- Turns cooling air, rising from a duct, aft through the fins of a drone's downward-pointing engine cylinder.
- Datum: crank axis, and the rear face of the engine's mounting plate. Sizes in mm.
- Fixing points: M5 screws in that plate, 30 to each side and 80 below the crank.
- Cylinder fins: 35 to each side, 20 to 88 aft, 46 to 108 below.
- Duct: 76 wide, 1 to 40 aft, rim 115 below. The engine sinks up to 13 on its mounts, and the baffle must not press on the rim.
- A flexible seal, bonded inside the lower edge, closes that gap.
- Silencer on the right: 42 across, axis 57 out and 58 below, from 16 aft. Its 22 pipe leaves the cylinder 54 aft.
- Engine vibration, at up to 7500 rpm; cylinder head near 180 °C; air pressure about 300 Pa.
- 60 a year.

Heat rules out plastic beside the cylinder, and the air load is tiny, so 1 mm sheet is enough for that. Vibration is harder on it, and there 1 mm is not yet proven. Held rigidly along its front edge, a 70 mm side would ring at about 170 Hz; two screws hold it less than rigidly, and the single cylinder shakes it once a turn, at up to 125 Hz, and more weakly twice a turn, at up to 250 Hz. At some speed in the engine's range the sides will resonate. So the first baffle must be run on the engine through its whole speed range before more are made. If its sides shake visibly or crack at the bends, the sheet goes up to 1.5 mm, with the sides' inner faces kept 74 mm apart. That baffle must be run in the same way, since its sides would still ring at 250 Hz at most. I use 5052-H32, which bends to a 1 mm inside radius, laser-cut and bent three times: two sides and a short lid.

The front wall is clamped under the two M5 screws, so the baffle moves with the engine. Its lower edge stops 102 mm below the crank, exactly 13 above the duct's rim. The sides stand 76 mm apart outside, which leaves 2 mm beside the fins, and run 70 mm aft. The lid is 18 mm deep and ends just ahead of the fins, so the air has to turn through them.

On the right, the side is cut away from 14 mm aft and above 71 mm below the crank. That clears the silencer and its pipe by 2 mm, and the silencer itself closes most of the opening. At the upper corners the sheet is cut away so that the lid's bend stays 1.5 mm clear of those of the sides and can't tear into them; the gaps this leaves between lid and sides, about 3.5 mm wide, leak a little air.

CAD program (build123d, mm):

```python
"""Baffle. Turns the duct's air aft through the cylinder's fins; the silencer closes its right side"""

from build123d import *

CLEAR = {2.5: 2.9, 3: 3.4, 4: 4.5, 5: 5.5, 6: 6.6}  # clearance holes for metric screws
CUT, KEEP = Mode.SUBTRACT, Mode.INTERSECT
SIDES = (1, -1)  # left, right
DUCT_Z = 150
DUCT_D = 80
CRANK_Z = 305
ISOLATORS = [(45, 33), (30, -80)]  # from the crank, on each side
DUCT_RIM = DUCT_Z + DUCT_D / 2 - CRANK_Z
SWAY = 13
BAFFLE_T, BAFFLE_R, BAFFLE_RELIEF, BAFFLE_W, BAFFLE_L, BAFFLE_Z, BAFFLE_LID, BAFFLE_NOTCH = 1, 1, 1.5, 76, 70, (DUCT_RIM + SWAY, -43), 18, (14, -71)  # from the crank and the engine's face


def paired(points):
    return [(s * a, b) for s in SIDES for a, b in points]


def block(x0, x1, y0, y1, z0, z1):
    return Solid.make_box(abs(x1 - x0), abs(y1 - y0), abs(z1 - z0), Plane((min(x0, x1), min(y0, y1), min(z0, z1))))


def rod(diameter, start, end):
    return Solid.make_cylinder(diameter / 2, (Vector(end) - Vector(start)).length, Plane(start, z_dir=Vector(end) - Vector(start)))


(low, high), half, outer = BAFFLE_Z, BAFFLE_W / 2, BAFFLE_R + BAFFLE_T
lid = half - outer - BAFFLE_RELIEF
with BuildPart() as baffle:
    with BuildSketch(Plane.XY.offset(low)):
        for grow, mode in ((0, Mode.ADD), (BAFFLE_T, CUT)):
            with Locations((0, grow)):
                RectangleRounded(BAFFLE_W - 2 * grow, 2 * BAFFLE_L, outer - grow, align=(Align.CENTER, Align.MIN), mode=mode)
    extrude(amount=high - outer - BAFFLE_RELIEF - low)
    with BuildSketch(Plane.YZ):
        for grow, mode in ((0, Mode.ADD), (BAFFLE_T, CUT)):
            with Locations((grow, high - grow)):
                RectangleRounded(2 * BAFFLE_L, 2 * BAFFLE_L, outer - grow, align=(Align.MIN, Align.MAX), mode=mode)
        with Locations((0, high)):
            Rectangle(BAFFLE_LID, 10, align=(Align.MIN, Align.MAX), mode=KEEP)
    extrude(amount=lid, both=True)
    add([block(-half, half, BAFFLE_L, 3 * BAFFLE_L, low, high), block(-half, -lid - 1, BAFFLE_NOTCH[0], BAFFLE_L, BAFFLE_NOTCH[1], high)], mode=CUT)
    add([rod(CLEAR[5], (x, 0, z), (x, BAFFLE_T, z)) for x, z in paired(ISOLATORS[1:])], mode=CUT)

result = baffle.part
```
